- The stiff core of a file cover: one spine and two side panels that fold from closed to flat.
- Closed outer size with its covering: 75 wide, 285 deep, 320 mm high. Films of 0.2 mm lie on both faces, and the outer one wraps round the edges.
- Carries 25 N of paper through four 4 mm rivets in the rear panel, at 25 mm from the spine's outer face and ± 51 mm from mid-height, and at 72 mm and ± 31 mm.
- Front panel: two metal barrels, 37.6 x 8.1 mm, long side along the depth, centred at 31 mm and ± 40 mm.
- Spine: a ring barrel 27.1 mm across, on the centreline, 70.3 mm below mid-height.
- Mass 300 g at most; lowest possible material cost.
- Dry indoor use; 500,000 a year.

Cost and stiffness point to grey board. The board has some 200 cm³ for each millimetre of thickness. At about 0.65 g/cm³, 2 mm weighs near 260 g, while 3 mm would weigh 390 g and break the limit.

Spine and panels are one piece, cut and creased in a single stroke of a steel-rule die. The panels therefore cannot shift against each other, and there are no joints to glue. Each hinge is two creases of 45° with a narrow facet between them, so neither crease has to take the whole right angle.

The board stops 1.3 mm inside the finished edge, which leaves room for the film to wrap round it. The holes are 4.2 mm for the rivets, 27.3 mm for the ring and 37.8 x 8.3 mm for the slots: 0.1 mm of clearance all round.

The part in CadQuery (millimetres):

```python
"""Board, folded closed, with the rear panel on the -x side.

y runs from the spine's finished outer face. z = 0 lies 0.3 mm below the finished cover, so mid-height is at z = 160.3.
"""

from math import radians, tan
import cadquery as cq

WIDTH, DEPTH, HEIGHT, CORNER_R = 75, 285, 320, 3
FILM = 0.2
BOARD = 2
FACET, CREASE_R = 5, 4.2  # each hinge is two creases of 45 degrees through skin, board and liner
COVER = BOARD + 2 * FILM  # skin, board and liner
HEM = (COVER + FILM) / 2  # outer radius of a turned edge
STRIP = 0.3
HOLE_PLAY = 0.1
RING_BORE = 26.5
RING_Z = 90
SLOT_L = 37
SLOT_W = 7.5
SLOT_Y = 31
MID = STRIP + HEIGHT / 2
PITCH = 80
SPAN = 40
ARCH_R = 20
LEG_BACK = 2
AXLE_Y = SLOT_Y - ARCH_R + LEG_BACK
RIVET_HOLE = 4.2
RIVETS = [(x, side * y) for x, y in ((12, 51), (59, 31)) for side in (1, -1)]
REAR = cq.Plane((-WIDTH / 2, 0, MID), xDir=(0, 1, 0), normal=(1, 0, 0))
FRONT = cq.Plane((WIDTH / 2, 0, MID), xDir=(0, 1, 0), normal=(-1, 0, 0))
SPINE = cq.Plane((0, 0, MID), xDir=(-1, 0, 0), normal=(0, 1, 0))
POSTS = [(SPAN, side * PITCH / 2) for side in (1, -1)]
SLOTS = [(SLOT_Y, y) for _, y in POSTS]
RIVET_HOLES = [(AXLE_Y + x, y) for x, y in RIVETS]
RING_AT = (0, RING_Z - MID)


def mirrored(half):
    """Corners on the +x side, followed by their images on the -x side."""
    return half + [(-x, *rest) for x, *rest in half[::-1]]


def folded(inset, margin):
    """The block enclosed by the folded cover at a depth of inset below its outside."""
    x, facet = WIDTH / 2 - inset, FACET - inset * (1 - tan(radians(22.5)))
    return (
        cq.Workplane("XY", origin=(0, 0, STRIP + margin))
        .polyline(mirrored([(x, DEPTH - margin), (x, inset + facet), (x - facet, inset)]))
        .close()
        .extrude(HEIGHT - 2 * margin)
        .edges("|Z and (not >Y)")
        .fillet(CREASE_R - inset)
    )


depth = FILM
thickness = BOARD
margin = HEM

sheet = (
    folded(depth, margin)
    .cut(folded(depth + thickness, margin))
    .edges("|X and >Y")
    .fillet(CORNER_R - margin)
)

# What is punched through each panel before gluing
grow = 2 * (STRIP + HOLE_PLAY)
rivet_holes = (
    cq.Workplane(REAR)
    .pushPoints(RIVET_HOLES)
    .circle(RIVET_HOLE / 2)
    .extrude(2 * COVER, both=True)
)
ring_hole = (
    cq.Workplane(SPINE)
    .pushPoints([RING_AT])
    .circle((RING_BORE + grow) / 2)
    .extrude(2 * COVER, both=True)
)
slots = (
    cq.Workplane(FRONT)
    .pushPoints(SLOTS)
    .slot2D(SLOT_L + grow, SLOT_W + grow)
    .extrude(2 * COVER, both=True)
)

result = sheet.cut(rivet_holes).cut(ring_hole).cut(slots)
```
